Two of these carry the tilting cradle of a welding positioner, one at each end of its axis; 80 a year. Each holds a bronze bush, 100 mm outside with 0.09 mm interference and 68 mm long, with a 125 mm flange on the cradle side. A pin swings slowly in it through 135°.

The axis lies 90 mm above a flat seat, 300 x 70 mm, which slopes at 45°. The seat has M20 threads 120 mm either side of the middle, and a 20 mm dowel standing 25 mm out of its centre. The block's outer face is flush with the seat's outer edge.

The worst load on the bush is 66 kN along the seat and 21 kN into it. The bush is greased by hand through an M6 nipple; its grease hole is 34.5 mm from the flange, on the side away from the seat. A switch bracket needs two M6 threads on the outer face, 80 mm either side of the axis and 72 below it. On the same face runs a thrust washer, so the block's thickness sets the cradle's end play of 0.2 mm either way.

At 80 a year a casting isn't worth its pattern, so the block is flame-cut from S355 plate. Both faces are ground to 69.5 mm, because that thickness sets the end play. The foot is then milled and the bush's seat bored.

The body is 170 mm across, which leaves 35 mm of steel beside the bore. The side load bends it above the foot with 66 kN x 55 mm; over 170 x 69.5 mm that is 11 MPa. The block is sized for stiffness and for its bolts, not for strength.

The foot is 300 mm long and 35 high, with 10 mm fillets into the body and shallow spot faces that seat the bolt washers square. The dowel's hole is 27 mm deep, 2 more than the dowel needs.

Opposite the foot, an M6 thread and a 5 mm passage lead grease to the bush. The bore has a 1 mm lead on the cradle side, where the bush is pressed in.

The model, in build123d:

```python
"""Pillow block. The face toward the cradle lies on z = 0."""

from build123d import *

EDGE_BREAK = 0.5  # at 45 degrees, on the cut edges of the pieces that are too large to tumble
SEAT_L = 300
SEAT_W = 70
BLOCK_H, BLOCK_R, BLOCK_FOOT, BLOCK_FILLET = 90, 85, 35, 10
BLOCK_W = 69.5
BLOCK_MID = BLOCK_W - SEAT_W / 2
BLOCK_BOLT_X, BLOCK_SPOT_D, BLOCK_SPOT, NIPPLE_SPOT_D, NIPPLE_TAP = 120, 40, 1, 14, 12
DOWEL_D = 20
DOWEL_DEEP = 27
BUSH_D = 100
GREASE_D = 5
POST_TAP = 14
LEAD_IN, REAM_STOCK = 1, 0.4
BRACKET_POSTS = ((-80, -72), (80, -72))  # on the pillow block
PITCH = {3: 0.5, 4: 0.7, 5: 0.8, 6: 1, 8: 1.25, 10: 1.5, 12: 1.75, 16: 2, 20: 2.5}  # ISO 261 coarse
CLEAR = {3: 3.4, 4: 4.5, 5: 5.5, 6: 6.6, 8: 9, 10: 11, 12: 13.5, 16: 17.5, 20: 22}  # ISO 273 medium
UP, DOWN = (Align.CENTER, Align.CENTER, Align.MIN), (Align.CENTER, Align.CENTER, Align.MAX)
FLIP = Rot(180, 0, 0)


def break_edges(plate, windows=False):
    """Chamfers a plate's outline on both faces, and its windows too if a hand goes through them."""
    chamfer([edge for face in plate.faces().filter_by(Axis.Z) for edge in (face if windows else face.outer_wire()).edges()], EDGE_BREAK)


def through(points, d):
    """Holes of diameter d along z, through all."""
    with Locations(*points):
        Hole(d / 2)


def drill_depth(d, depth):
    """How deep the core hole of a blind thread goes."""
    return depth + 3 * PITCH[d]


def blind(places, d, depth):
    """Drilled holes, with the drill's point, that go in along -z of each place."""
    with Locations(*places):
        Cylinder(d / 2, depth, align=DOWN, mode=Mode.SUBTRACT)
        with Locations(Pos(0, 0, -depth) * FLIP):
            Cone(d / 2, 0, 0.3 * d, align=UP, mode=Mode.SUBTRACT)


def tapped(places, d, depth):
    """Blind threads that go in along -z of each place."""
    blind(places, d - PITCH[d], drill_depth(d, depth))
    with Locations(*places):
        Cylinder(d / 2, depth, align=DOWN, mode=Mode.SUBTRACT)


def dowel_holes(places, depth, d=DOWEL_D):
    """Reamed blind holes for the ISO 2338 dowels."""
    blind(places, d - REAM_STOCK, depth)
    with Locations(*places):
        Cylinder(d / 2, depth, align=DOWN, mode=Mode.SUBTRACT)


def block_outline(stock=0):
    with BuildSketch() as outline:
        Circle(BLOCK_R)
        with Locations((0, -BLOCK_H - stock)):
            Rectangle(2 * BLOCK_R, BLOCK_H + stock, align=(Align.CENTER, Align.MIN))
            Rectangle(SEAT_L, BLOCK_FOOT + stock, align=(Align.CENTER, Align.MIN))
        fillet([v for v in outline.vertices() if abs(abs(v.X) - BLOCK_R) + abs(v.Y + BLOCK_H - BLOCK_FOOT) < 0.1], BLOCK_FILLET)
    return outline.sketch


upright = Rot(-90, 0, 0)
feet = [Pos(x, BLOCK_FOOT - BLOCK_H, BLOCK_MID) * upright for x in (-BLOCK_BOLT_X, BLOCK_BOLT_X)]
with BuildPart() as block:
    extrude(block_outline(), BLOCK_W)
    break_edges(block)
    through([(0, 0)], BUSH_D)
    chamfer([e for e in block.edges().filter_by(GeomType.CIRCLE).group_by(Axis.Z)[0] if abs(e.radius - BUSH_D / 2) < 0.1], LEAD_IN)
    with Locations(*feet):
        CounterBoreHole(CLEAR[20] / 2, BLOCK_SPOT_D / 2, BLOCK_SPOT, 2 * BLOCK_FOOT)
    dowel_holes([Pos(0, -BLOCK_H, BLOCK_MID) * Rot(90, 0, 0)], DOWEL_DEEP)
    with Locations(Pos(0, BLOCK_R, BLOCK_MID) * upright):
        Cylinder(NIPPLE_SPOT_D / 2, BLOCK_SPOT, align=DOWN, mode=Mode.SUBTRACT)
        Cylinder(3, NIPPLE_TAP, align=DOWN, mode=Mode.SUBTRACT)  # M6 for the grease nipple
        Cylinder(GREASE_D / 2, BLOCK_R, align=DOWN, mode=Mode.SUBTRACT)
    tapped([(*post, BLOCK_W) for post in BRACKET_POSTS], 6, POST_TAP)

result = block.part
```
